A hand knob, please, for the handle hinge of an outdoor trolley. It screws onto an M8 bolt and pulls two toothed halves together with 1.9 kN, which takes about 3 N m from a wet or gloved hand. Two turns loosen the hinge, and it gets used at the start and end of every hire.

The thread is in a bought brass bush: a hexagon 12 across flats and 20 long, closed at its outer end, with a waist 4 mm wide and 11 across at mid-length. The bush's open end bears on a steel washer, 16 across and 1.6 thick, which lies on the end of a 46 mm barrel. Only the bush should carry the clamping force. Nothing stands near the knob on the outer side. Figure on 1,500 a year.

I mould the knob round the brass bush in glass-filled nylon, which is stiff enough for the torque and stands weather. The plastic keys on the hexagon against turning and fills the waist against pulling out. The bush's end is level with the knob's underside, so it meets the washer directly, and the washer's 1.6 mm keeps the rim off the barrel. The washer reaches 2 mm past the bush's flats, so a plastic boss that ended at that level too would take part of the clamping force, which only the bush should carry. The whole end of the boss is therefore set back 0.5 mm from the bush's end.

The diameter is 46, flush with the barrel. At that size 3 N m needs 65 N from each side of the hand, and 36 flutes round the rim give a wet glove some hold. Height is 25, which puts at least 4.4 mm of plastic over the closed end of the bush.

A solid knob would sink and cool slowly. This one is hollow underneath, with a 3 mm rim, a boss round the bush and six 2.4 mm ribs between them. It all draws one way, so a plain two-part mould does it.

The part in build123d (millimetres):

```python
"""Hinge knob."""

import math
from build123d import *

BASE = (Align.CENTER, Align.CENTER, Align.MIN)
DRAFT = 0.7


def tan(angle):
    return math.tan(math.radians(angle))


BOLT_D = 8
KNOB_D = 46
KNOB_HEIGHT = 25
KNOB_FLUTES = 36
KNOB_GROOVES, KNOB_GROOVE_PITCH, KNOB_GROOVE = 5, 5, (14, 2, 0.6)  # across its face: the radius that they fill, width, depth
KNOB_BUSH = (12, 20, 16)  # across flats, length, thread


def half_section(outside, bore=None):
    bore = bore or [(0, outside[0][1]), (0, outside[-1][1])]
    with BuildSketch(Plane.XZ) as section:
        Polygon(*outside, *bore[::-1], align=None)
    return section.sketch


def rounded_box(size, corner, z0, z1, draft=DRAFT, at=(0, 0)):
    """Has its size at z0 and narrows toward z1."""
    less = 2 * abs(z1 - z0) * tan(draft)
    with BuildPart() as box:
        for z, cut in ((z0, 0), (z1, less)):
            with BuildSketch(Plane((*at, z))):
                RectangleRounded(size[0] - cut, size[1] - cut, corner - cut / 2)
        loft(ruled=True)
    return box.part


def peg(radius, z0, z1, draft=DRAFT):
    """A round boss or core with that radius at z0, narrowing toward z1."""
    with BuildPart() as cone:
        revolve(half_section([(radius, z0), (radius - abs(z1 - z0) * tan(draft), z1)]), Axis.Z)
    return cone.part


def bush_of(outside, bore, length):
    with BuildPart() as bush:
        Cylinder(outside / 2, length, align=BASE)
        Hole(bore / 2)
    return bush.part


def hexagon(flats, height, hole=0):
    with BuildPart() as nut:
        with BuildSketch():
            RegularPolygon(flats / 2, 6, major_radius=False)
            if hole:
                Circle(hole / 2, mode=Mode.SUBTRACT)
        extrude(amount=height)
    return nut.part


def make_knob_bush():
    """A closed hexagon bush; the plastic grips its waist."""
    flats, length, depth = KNOB_BUSH
    with BuildPart() as bush:
        add(hexagon(flats, length))
        with Locations((0, 0, length / 2 - 2)):
            add(bush_of(2 * flats, flats - 1, 4), mode=Mode.SUBTRACT)
        Cylinder(BOLT_D / 2, depth, align=BASE, mode=Mode.SUBTRACT)
    return bush.part


r, top = KNOB_D / 2, KNOB_HEIGHT
with BuildPart() as knob:
    revolve(half_section([(r, 0), (r - 0.3, top - 5), (r - 2, top - 2), (r - 6, top - 1), (r - 7, top)], [(r - 3, 0), (r - 3.3, top - 7), (r - 6, top - 4), (0, top - 4), (0, top)]), Axis.Z)
    add(peg(10.3, top - 3, 0.5))  # ends short of the bush, so that only the bush bears on the washer
    with PolarLocations(13.5, 6):
        add(rounded_box((14, 2.4), 0.8, top - 3.5, 3))
    with PolarLocations(r + 0.3, KNOB_FLUTES):
        add(peg(1.5, top, -1, 1), mode=Mode.SUBTRACT)
    within, width, depth = KNOB_GROOVE
    with BuildSketch(Plane.XY.offset(top)):
        for y in [(k - (KNOB_GROOVES - 1) / 2) * KNOB_GROOVE_PITCH for k in range(KNOB_GROOVES)]:
            with Locations((0, y)):
                SlotOverall(2 * math.sqrt(within ** 2 - y ** 2), width)
    extrude(amount=-depth, mode=Mode.SUBTRACT)
    add(make_knob_bush(), mode=Mode.SUBTRACT)
    Cylinder(BOLT_D / 2 + 1, KNOB_BUSH[1], align=BASE, mode=Mode.SUBTRACT)

result = knob.part
```
